Inside the drone, the sliding battery needs a guide and a front stop below the main board. Heights are above the floor; x and y from the craft's middle, y rearward.

The pack is 34 wide, its top at z = 74.5 and its front face home at y = -19.5. Behind y = 26 its latch rises to z = 76. Rails in the shell carry it from below. The board's underside is at z = 78.6. Four 1.7 mm screws at (±20.2, ±22.7) go through the board into shell bosses, 3.8 across, that end at z = 75.

A two-blade power header, 13 x 3.2 in plan, hangs from the board at y = -22.4 down to z = 69.85. Its blades point rearward at z = 71.85, 4 apart, and reach to y = -14.7. Allow a thumb push of 30 N on the pack; neither that nor pulling the pack out may load the header's solder joints. Transistors under the board give off about 3 W. We'll build 100,000 a year.

One ABS moulding can do all three jobs: guide, stop and spacer. It is a tunnel open below, with walls of 1 to 1.25 mm and its roof at z = 75 to 76. At the roof it is 34.6 wide inside, which gives the pack 0.3 each side.

The front wall stops the pack. Next to it a pocket holds the header, to take push and pull into plastic. Its walls leave 0.1 of play, and the header is soldered to the board, so in a plain pocket the legs would bear the force until the header had moved 0.1. The pocket's front and rear walls therefore each have two upright crush ribs, 0.2 high and clear of the blades' notch, which the header crushes by up to 0.1. They reach 2 above the blades, as the header reaches 2 below, so the force meets the middle of their grip. With flats some 0.15 wide and 4 high, and ABS that yields at about 40 MPa, two ribs hold 2 x 0.15 x 4 x 40 = 48 N against the push of 30 N. The pocket opens upward with a lead-in, because the board comes down with the header already on it. Press the board home over the header before its screws are driven.

Ears at the corners carry spacers up to the board, and the board's own four screws clamp the bay. The side walls end at y = 20, as they would run into the rear bosses. Two windows, 9 x 26, open the roof under the transistors. All of it parts at the roof's top, without slides. For that the outsides of the walls narrow downward by 0.6 degrees, while the inside widens, so the walls go from 1.25 thick under the roof to 1 at the foot. Walls of an even 1 would flare downward outside too, and lock in the lower half of the mould by 0.13 a side.

The part in CadQuery (millimetres):

```python
"""Battery bay. Roof, sides and front stop of the battery's tunnel, with spacers for the main board and a pocket that takes the pack's push and pull off the header's legs; in the craft's frame."""

import math
import cadquery as cq

BOSS_D = 3.8
CLEAR_D = 1.9
BOSS_Z = 75
THIN_BOARD = 0.8
PACK_W = 34
PACK_Y = (-19.5, 38)
PACK_Z = 58
PACK_WALL = 1
PACK_PLAY = 0.3
CELL = (30, 52, 9)
CELL_PAD = (28, 28, 0.5)
SWELL = 1  # free room over the whole cell
PACK_BOARD_Z = PACK_WALL + CELL[2] + CELL_PAD[2] + SWELL
POLE_PITCH = 4
SOCKET_SIZE = (9, 7, 3.1)
POLE_REACH = 7.7
HEADER_Y = -22.4
HEADER_SIZE = (13, 3.2)
HEADER_PLAY = 0.1
CRUSH_X, CRUSH_H = 5, 0.2  # ribs that take up the header's play: their place, and how far they stand out
BOARD_Z = 78.6
BOARD_HOLE = (20.2, 22.7)
BAY_Z, BAY_REAR, BAY_SIDE_END = 63, 26, 20


def tan(degrees):
    return math.tan(math.radians(degrees))


def corners(x, y):
    return [(i * x, j * y) for j in (-1, 1) for i in (-1, 1)]


def outline(w, l, r=0.0, z=0.0):
    """A rectangle at height z, with round corners of radius r."""
    x, y = w / 2, l / 2
    points = [cq.Vector(*p, z) for p in ((-x, -y), (x, -y), (x, y), (-x, y))]
    wire = cq.Wire.makePolygon(points, close=True)
    return wire.fillet2D(r, wire.Vertices()) if r else wire


def loft(outlines):
    return cq.Workplane(obj=cq.Solid.makeLoft(outlines, True))


def block(w, l, root, tip, r=0.0, draft=0.7, at=(0, 0)):
    """A rib, pad or pocket along z: w by l at its tip, drafted toward its root."""
    grow = abs(tip - root) * tan(draft)
    return loft([outline(w + 2 * grow, l + 2 * grow, r and r + grow, root), outline(w, l, r, tip)]).translate((*at, 0))


PACK_BOARD_TOP = PACK_BOARD_Z + THIN_BOARD
CONTACT_Z = PACK_BOARD_TOP + SOCKET_SIZE[2] / 2
HEADER_FOOT = PACK_Z + CONTACT_Z - 2


def header_pocket():
    """The header's pocket in the bay, with a lead-in and a notch for the blades; open to the top."""
    width, depth = (size + 2 * HEADER_PLAY for size in HEADER_SIZE)
    roof = BOSS_Z + PACK_WALL
    pocket = loft([
        outline(width + 2 * more, depth + 2 * more, 0.4 + more, z)
        for more, z in ((0, HEADER_FOOT - 0.3), (0.05, roof - 0.35), (0.5, roof + 0.1))
    ])
    notch = block(POLE_PITCH + 3, POLE_REACH + 0.4, roof + 0.1, HEADER_FOOT + 0.3, 0, 2, at=(0, POLE_REACH / 2 + 0.2))
    return pocket.union(notch).translate((0, HEADER_Y, 0))


def crush_ribs():
    """Two upright ribs on the pocket's front wall and two on its rear: square bars, sunk in the wall with one edge toward the header, and sloped at the top to lead it in."""
    rib = loft([outline(side, side, z=HEADER_FOOT + z) for side, z in ((0.58, -0.4), (0.5, 4), (0.1, 4.5))])
    rib = rib.rotate((0, 0, 0), (0, 0, 1), 45).val()
    middle = HEADER_SIZE[1] / 2 + HEADER_PLAY + 0.4 - CRUSH_H
    return (
        cq.Workplane("XY", origin=(0, HEADER_Y, 0))
        .pushPoints(corners(CRUSH_X, middle))
        .eachpoint(lambda loc: rib.moved(loc))
    )


roof, front = BOSS_Z + PACK_WALL, PACK_Y[0]
width, length = PACK_W + 2 * PACK_PLAY, BAY_REAR - front
flare = (BOSS_Z - BAY_Z) * tan(0.6)  # the inside widens by this on each side, from the roof to the foot

# the outside narrows toward the foot, where the walls are PACK_WALL thick, so that the mould's lower half draws off
bay = block(
    width + 2 * (PACK_WALL + flare), length + PACK_WALL, roof, BAY_Z, 1.2, 0.6,
    at=(0, (BAY_REAR + front - PACK_WALL) / 2 - flare),
)

lugs = (
    cq.Workplane("XY", origin=(0, 0, BOSS_Z))
    .pushPoints(corners((BOARD_HOLE[0] + width / 2) / 2, BOARD_HOLE[1] - 2))
    .rect(BOARD_HOLE[0] - width / 2 + 4.6, 8.6)
    .extrude(PACK_WALL)
    .edges("|Z")
    .fillet(2.2)
)
bay = bay.union(lugs)

boss_h = BOARD_Z - roof + 0.1
boss = cq.Solid.makeCone(BOSS_D / 2 + boss_h * tan(0.7), BOSS_D / 2, boss_h)
bosses = (
    cq.Workplane("XY", origin=(0, 0, roof - 0.1))
    .pushPoints(corners(*BOARD_HOLE))
    .eachpoint(lambda loc: boss.moved(loc))
)
bay = bay.union(bosses)

bay = bay.union(block(*(size + 2.6 for size in HEADER_SIZE), roof, HEADER_FOOT - 1.3, 1, 0.6, at=(0, HEADER_Y)))
bay = bay.cut(block(width, length + 4, BAY_Z - 1, BOSS_Z, 0.4, 0.6, at=(0, front + length / 2 + 2)))
bay = bay.cut(block(width + 4, 10, BAY_Z - 1, BOSS_Z, draft=1, at=(0, BAY_SIDE_END + 5)))  # the sides end before the rear bosses

holes = (
    cq.Workplane("XY", origin=(0, 0, BOSS_Z - 0.1))
    .pushPoints(corners(*BOARD_HOLE))
    .circle(CLEAR_D / 2)
    .extrude(BOARD_Z + 1 - BOSS_Z + 0.1)
)
bay = bay.cut(header_pocket()).cut(holes)
bay = bay.union(crush_ribs())
for x in (-7.5, 7.5):
    bay = bay.cut(block(9, 26, BOSS_Z - 0.5, roof + 1, 2, 0, at=(x, 5)))  # air for the transistors above

result = bay
```
